- The pressure-proof body round a profiler's gearmotor: 600 bar outside, air inside, proof test at 750 bar.
- Datum: its front end face; distances run aft along the axis.
- Front closure: spigot 67.92 mm, 13 long, O-ring at 4.5; four M3 screws on a 75 mm circle, the first at 45°.
- Rear closure: 67.92 mm spigot from 97.5 to 106.6, O-ring at 103.5, then a 69.3 mm step to the end at 116; three radial M3 threads at 111, the first at 0°.
- Motor mount inside: 66 mm across.
- A split clamp, bore 83 mm and 16 wide, holds it from 35 to 51 and has an M4 set screw at 43, −55° round the axis (0° is to starboard, 90° up). Position and angle must repeat.
- It passes through a slot 97 mm high whose centre is 2.5 above the axis.
- Sea water at 2 °C; 20 a year.

Pressure and screws together set the wall. With 83 mm outside and 68 inside, the can bears √3 x 60 x 41.5²/(41.5² − 34²) = 316 MPa, and 395 at proof. I turn it from certified titanium grade 5, with a yield of 830 MPa. The 7.5 mm wall also takes the M3 threads in the front face, with 2 mm of metal inside them and 2.5 outside.

A collar, 86 mm across and 3 wide, ends at 35 and stops against the clamp. A dimple 1.5 mm deep takes the set screw and fixes the angle. It leaves 6 mm of wall locally, which the proof test must cover.

At the rear the bore opens to 69.5 mm over a short ramp. The O-ring therefore passes the three radial screw holes without touching their edges. Those holes lie outside the seal.

The part in OpenSCAD (millimetres):

```openscad
// Motor can. Its axis is z, which runs aft, and its front end face lies at z = 29; x points to starboard and y up.

$fn = 192;
eps = 0.5;

CAN_D = 83;
CAN_BORE = 68;
CAN_FRONT = 29;
CAN_BACK = 145;
CAN_SCREW_R = 37.5;
// the collar stops on the split clamp, and a set screw in a dimple clocks the can
CAN_COLLAR_D = 86;
CAN_COLLAR_T = 3;
CLOCK_ANGLE = -55;
CLOCK_DEPTH = 1.5;
DOME_SCREW_X = 140;
// the rear closure's O-ring passes the screw holes untouched
CAN_RELIEF = 69.5;
CAN_RAMP = [135.3, 137.8];
ARM_X = 64;
ARM_T = 16;
ARM_MIDDLE = ARM_X + ARM_T / 2;

// M3 screws
M = 3;
PITCH = 0.5;
CLEAR = 3.4;
CORE = 2.5;
SINK = 2.3 * M;
THREAD = 8.5;

OUTER_CHAMFER = 0.4;
BORE_CHAMFER = 0.8;
DIMPLE_D = 4.1;

// A cylinder along z, from z0 to z1.
module rod(d, z0, z1) {
    translate([0, 0, z0]) cylinder(d = d, h = z1 - z0);
}

// Places a tool on the can's outside, pointing at the axis.
module radially(angle, z) {
    rotate([0, 0, angle])
        translate([CAN_D / 2, 0, z])
            rotate([0, -90, 0])
                children();
}

// The section of the can about z.
module half_section() {
    polygon([
        [CAN_BORE / 2 + BORE_CHAMFER, CAN_FRONT],
        [CAN_D / 2 - OUTER_CHAMFER, CAN_FRONT],
        [CAN_D / 2, CAN_FRONT + OUTER_CHAMFER],
        // collar
        [CAN_D / 2, ARM_X - CAN_COLLAR_T],
        [CAN_COLLAR_D / 2, ARM_X - CAN_COLLAR_T],
        [CAN_COLLAR_D / 2, ARM_X],
        [CAN_D / 2, ARM_X],
        // rear end
        [CAN_D / 2, CAN_BACK - OUTER_CHAMFER],
        [CAN_D / 2 - OUTER_CHAMFER, CAN_BACK],
        [CAN_RELIEF / 2 + BORE_CHAMFER, CAN_BACK],
        [CAN_RELIEF / 2, CAN_BACK - BORE_CHAMFER],
        [CAN_RELIEF / 2, CAN_RAMP[1]],
        [CAN_BORE / 2, CAN_RAMP[0]],
        [CAN_BORE / 2, CAN_FRONT + BORE_CHAMFER]
    ]);
}

module can_front_holes() {
    for (a = [45 : 90 : 315])
        rotate([0, 0, a])
            translate([CAN_SCREW_R, 0, CAN_FRONT]) {
                rod(M, -eps, THREAD);
                rod(CORE, -eps, THREAD + 2.5 * PITCH);
            }
}

module can_side_holes() {
    sink_depth = (SINK - CLEAR) / 2;
    for (a = [0, 120, 240])
        radially(a, DOME_SCREW_X) {
            rod(CLEAR, -eps, (CAN_D - CAN_RELIEF) / 2 + eps);
            // 90 degree countersink
            translate([0, 0, -eps])
                cylinder(r1 = SINK / 2 + eps, r2 = CLEAR / 2, h = sink_depth + eps);
        }
}

module can_dimple() {
    radially(CLOCK_ANGLE, ARM_MIDDLE) rod(DIMPLE_D, -eps, CLOCK_DEPTH);
}

module can() {
    difference() {
        rotate_extrude() half_section();
        can_front_holes();
        can_side_holes();
        can_dimple();
    }
}

can();
```
